Each small stepper motor takes two of these, one pushed into each end of its stator, so 4,000 are needed a year; they insulate eight coils of 26 turns of 0.36 mm wire, with a class B limit of 130 °C. Measured from the stator's end face and axis, the stack is 17 mm long; its slots lie between octagons 11.3 and 15.2 mm from the axis to their flats, with poles 3.2 mm wide and slot mouths of 1.1 mm. The rotor turns inside the poles, and no wire may stray toward it. At one end a circuit board must rest 3.3 mm off the stack, located by two 1.4 mm holes 14.3 mm from the axis and 45 degrees apart, and the motor's cap leaves 5 mm of height.

One shape serves both ends, so a single mould is enough; the front one simply carries board pegs that it doesn't use. Glass-filled nylon stands the 130 °C and fills thin walls.

The liners reach 8.3 mm into the slots, so two of them leave 0.4 mm between their tips in a 17 mm stack and cannot hold each other off the faces. In that gap only the wire's enamel insulates. Their walls are 0.9 mm at the root and taper at 0.5 degrees a side to about 0.76 mm, for release from the mould. Between them stays a 2 mm channel for the wire.

A 0.8 mm plate covers the stack's end. Inner guards 2.9 mm high stand just above a coil that is built up to 2.8 mm, and keep it off the rotor. The outer wall is 3.3 mm high and carries the board on two posts with 1.2 mm pegs.

The model, in FreeCAD:

```python
"""Coil former. Stands on the stack's end at z = 0; its liners reach down into the eight slots."""

import math
import FreeCAD as App
import Part
from FreeCAD import Vector

POLES = 8
POLE_W = 3.2
YOKE_FLAT = 15.2
SHOE_FLAT = 11.3
LINER, LINER_PLAY, LINER_L, LINER_DRAFT, FORMER_MOUTH = 0.95, 0.05, 8.3, 0.5, 1.6
FORMER_PLATE = 0.8
FORMER_WALL_H = 3.3
GUARD_H = 2.9
PEG_AT, PEG_D, PEG_H, POST_W = 14.3, 1.2, 1.1, 2.2
PEG_ANGLES = (180 - 180 / POLES, 180 + 180 / POLES)
PEG_SPOTS = [(PEG_AT * math.cos(math.radians(a)), PEG_AT * math.sin(math.radians(a))) for a in PEG_ANGLES]
ORIGIN, UP = Vector(0, 0, 0), Vector(0, 0, 1)


def octagon(flat):
    """Eight flats square to the poles, each this far from the axis."""
    radius = flat / math.cos(math.pi / POLES)
    angles = [(2 * i + 1) * math.pi / POLES for i in range(POLES)]
    points = [Vector(radius * math.cos(a), radius * math.sin(a), 0) for a in angles]
    return Part.Face(Part.makePolygon(points + points[:1]))


def rectangles(at, length, width, start_angle=0):
    """One rectangle per pole, centred this far from the axis."""
    shape = Part.makePlane(length, width, Vector(at - length / 2, -width / 2, 0))
    return [shape.rotated(ORIGIN, UP, start_angle + i * 360 / POLES) for i in range(POLES)]


def liner_outline(inset, z):
    """Outline of the liner between the first two poles, drawn in by inset."""
    half_angle = math.pi / POLES
    slope = math.tan(half_angle)
    outer, inner = YOKE_FLAT - LINER_PLAY - inset, SHOE_FLAT + LINER_PLAY + inset
    far, near = YOKE_FLAT - LINER + inset, SHOE_FLAT + LINER - inset
    side, wall = POLE_W / 2 + LINER_PLAY + inset, POLE_W / 2 + LINER - inset
    mouth = (FORMER_MOUTH / 2 + inset) / math.cos(half_angle)
    half = [
        (outer, side),
        (inner, side),
        (inner, inner * slope - mouth),
        (near, near * slope - mouth),
        (near, wall),
        (far, wall),
    ]
    # the other half mirrors across the slot's middle
    c, s = math.cos(2 * half_angle), math.sin(2 * half_angle)
    other = [(x * c + y * s, x * s - y * c) for x, y in reversed(half)]
    outline = half + [(far, far * slope)] + other + [(outer, outer * slope)]
    points = [Vector(x, y, z) for x, y in outline]
    return Part.makePolygon(points + points[:1])


outside, inside = octagon(YOKE_FLAT - LINER_PLAY), octagon(SHOE_FLAT + LINER_PLAY)
room_out, room_in = octagon(YOKE_FLAT - LINER), octagon(SHOE_FLAT + LINER)
middle, reach = (YOKE_FLAT + SHOE_FLAT) / 2, YOKE_FLAT - SHOE_FLAT + 1

# where the wire lies
rooms = room_out.cut([room_in] + rectangles(middle, reach, POLE_W + 2 * LINER))
mouths = rectangles(SHOE_FLAT + LINER, 3, FORMER_MOUTH, start_angle=180 / POLES)
plate = outside.cut(inside).cut(rooms).cut(mouths)

liner = Part.makeLoft(
    [liner_outline(0, 0), liner_outline(LINER_L * math.tan(math.radians(LINER_DRAFT)), -LINER_L)],
    True,
    True,
)
liners = [liner.rotated(ORIGIN, UP, i * 360 / POLES) for i in range(POLES)]

# guards that keep the wire off the rotor
guards = plate.common(room_in).translated(Vector(0, 0, FORMER_PLATE))
guards = guards.extrude(Vector(0, 0, GUARD_H - FORMER_PLATE))

# outer wall, with two posts for the board
outer_wall = outside.cut(room_out).extrude(Vector(0, 0, FORMER_WALL_H))
r, post_end = POST_W / 2, PEG_AT + 0.7
slot = Part.Wire([
    Part.LineSegment(Vector(PEG_AT, -r, 0), Vector(post_end, -r, 0)).toShape(),
    Part.Arc(Vector(post_end, -r, 0), Vector(post_end + r, 0, 0), Vector(post_end, r, 0)).toShape(),
    Part.LineSegment(Vector(post_end, r, 0), Vector(PEG_AT, r, 0)).toShape(),
    Part.Arc(Vector(PEG_AT, r, 0), Vector(PEG_AT - r, 0, 0), Vector(PEG_AT, -r, 0)).toShape(),
])
post = Part.Face(slot).extrude(Vector(0, 0, FORMER_WALL_H))
posts = [post.rotated(ORIGIN, UP, angle) for angle in PEG_ANGLES]
pegs = [Part.makeCylinder(PEG_D / 2, PEG_H, Vector(x, y, FORMER_WALL_H)) for x, y in PEG_SPOTS]

former = plate.extrude(Vector(0, 0, FORMER_PLATE))
former = former.multiFuse(liners + [guards, outer_wall] + posts + pegs).removeSplitter()

result = former
Part.show(result)
```
